Past the end of its travel, a robot's wrist has to land softly: 3.5 J within about 2 mm of movement. The buffer sits on a hardened 10 mm pin that stands 16 mm out of a fork's inner wall; at the 105° limit the wrist's flat face is still 12.4 mm from the pin's axis and must not touch yet, and it covers the pin from 3 mm off the wall outward. There is one pin for each direction, which makes 120 buffers a year, used indoors at 5 to 40 °C.

A plain ring is enough, because the wrist's flat face meets it along a line wherever it is turned. I part it off from turned TPU rod of 65 Shore D; no mould is needed.

The outside is 24 mm. That leaves 0.4 mm to the wrist at its limit, so normal work never touches the buffer, and first contact comes half a degree later. Between pin and wrist lie 7 mm of urethane, of which a 2 mm stroke uses less than a third.

Stopping 3.5 J in 2 mm means 1.75 kN on average; the peak with a hard batch is higher and is to be tested.

At 15 mm long the ring stays 1 mm short of the pin's end and offers the wrist 12 mm of width. The bore is 10 mm, to be glued on the pin.

The model, in FreeCAD:

```python
"""J5 buffer."""

import FreeCAD as App
import Part
from FreeCAD import Vector

J5_PIN = (10, 45)
J5_BUFFER_D = 24
J5_BUFFER_L = 15

buffer = Part.makeCylinder(J5_BUFFER_D / 2, J5_BUFFER_L)
hole = Part.makeCylinder(J5_PIN[0] / 2, J5_BUFFER_L + 2, Vector(0, 0, -1))

result = buffer.cut(hole)
Part.show(result)
```
